Upper shelf of the robot's electronics rack: it carries three circuit boards and the fuses, about 0.2 kg, through 5 g jolts.

Origin: midline above the drive axle, x forward, mm. It lies on four M4 posts at x −56 and 73, y ±78. Hole patterns, as centre and half spacings:
- control board (35, −45): 54, 33
- computer (−14, 38): 38, 24
- receiver (68, 38): 19, 32
- fuse block (112, 0), 32 × 80: two M4, y ±35

Boards take M3 and need 10 of air below. Five leads drop from the control board's rear end, near x −41, y −64 to −26, to units underneath.

Motor plugs lie 40 below at x 86 and 108, y ±58, and are pulled by hand from above. The rack leaves through a hatch 176 wide and 290 long. Dry inside the body. 300 a year.

A flat plate of 2 mm 5052-H32 on four posts is stiff enough for 0.2 kg, so there are no folds. It is laser cut, tumbled and left bare, as it stays dry.

It is 172 mm wide, which leaves 2 mm a side in the hatch. The full width stops at x 96. Beyond that only a tongue 88 mm wide runs on to x 128, for the fuse block. This opens the front pair of motor plugs from above; the rear pair is reached under the edge, through the 40 mm gap.

Twelve self-clinching M3 standoffs, 12 mm long, carry the boards, and two clinched M4 studs the fuse block. Nothing then has to be held from below while the boards go on. A clinched standoff's length counts from the plate's underside, so 12 mm less the 2 mm plate gives the boards the 10 mm of air that they need. Standoffs 10 mm long fit the same 4.2 mm holes, but would leave only 8.

A window 18 × 54 mm lets the control board's leads drop straight down, without going round an edge. Two larger windows lie under the control board and the computer. All windows have 6 mm corners.

CAD program (CadQuery, mm):

```python
"""Electronics tray. x and y as in the brief; z counts from the road, so the plate's underside lies at 174.5."""

import cadquery as cq

SIDES = (-1, 1)  # right, left
CLEAR = {3: 3.4, 4: 4.5, 5: 5.5, 6: 6.6}
STANDOFF_D = {3: 4.2, 4: 7.1}
TUB_T = 3
FLOOR_Z = 100
FLOOR_TOP = FLOOR_Z + TUB_T
HATCH_HALF = 88
POWER_T = 1.5
POWER_X = (-64, 128)
POWER_HALF = HATCH_HALF - 2
POWER_TOP = FLOOR_TOP + POWER_T
FUSES = (112, 0)
POST_L, SHELF_TRAY_T, SHELF_TRAY_FRONT, SHELF_TONGUE, CABLE_WINDOW = 70, 2, 96, 44, (-50, -32, -68, -14)
TRAY_UNDER = POWER_TOP + POST_L
TRAY_TOP = TRAY_UNDER + SHELF_TRAY_T
BOARD = (35, -45)
BOARD_HOLES = (54, 33)
COMPUTER = (-14, 38)
COMPUTER_HOLES = (38, 24)
RECEIVER = (68, 38)
RECEIVER_HOLES = (19, 32)


def corners(centre, half):
    return [(centre[0] + i * half[0], centre[1] + j * half[1]) for i in SIDES for j in SIDES]


FUSE_HOLES = [(FUSES[0], FUSES[1] + y) for y in (-35, 35)]
POSTS = [(x, s * 78) for x in (-56, 73) for s in SIDES]
BOARD_SCREWS = corners(BOARD, BOARD_HOLES) + corners(COMPUTER, COMPUTER_HOLES) + corners(RECEIVER, RECEIVER_HOLES)


def window(x0, x1, y0, y1, radius=6):
    """A cutter through the plate with rounded corners."""
    return (
        cq.Workplane("XY", origin=((x0 + x1) / 2, (y0 + y1) / 2, TRAY_UNDER - 1))
        .rect(x1 - x0, y1 - y0)
        .extrude(SHELF_TRAY_T + 2)
        .edges("|Z")
        .fillet(radius)
    )


half = [(POWER_X[1], SHELF_TONGUE), (SHELF_TRAY_FRONT, SHELF_TONGUE), (SHELF_TRAY_FRONT, POWER_HALF), (POWER_X[0], POWER_HALF)]
tray = (
    cq.Workplane("XY", origin=(0, 0, TRAY_UNDER))
    .polyline(half + [(x, -y) for x, y in half[::-1]])
    .close()
    .extrude(SHELF_TRAY_T)
)

# outer corners, then the inner corners beside the tongue
tray = tray.edges("|Z and (>X or <X or >Y or <Y)").fillet(5)
tray = (
    tray.edges("|Z")
    .edges(
        cq.selectors.BoxSelector(
            (SHELF_TRAY_FRONT - 1, -SHELF_TONGUE - 1, TRAY_UNDER - 1),
            (SHELF_TRAY_FRONT + 1, SHELF_TONGUE + 1, TRAY_TOP + 1),
        )
    )
    .fillet(3)
)

tray = (
    tray.faces(">Z")
    .workplane(origin=(0, 0, TRAY_TOP))
    .pushPoints(POSTS)
    .hole(CLEAR[4])
    .pushPoints(FUSE_HOLES)
    .hole(4)
    .pushPoints(BOARD_SCREWS)
    .hole(STANDOFF_D[3])
)

tray = tray.cut(window(*CABLE_WINDOW))
for (x, y), (dx, dy) in ((BOARD, BOARD_HOLES), (COMPUTER, COMPUTER_HOLES)):
    tray = tray.cut(window(x - dx + 14, x + dx - 14, y - dy + 10, y + dy - 10))

result = tray
```
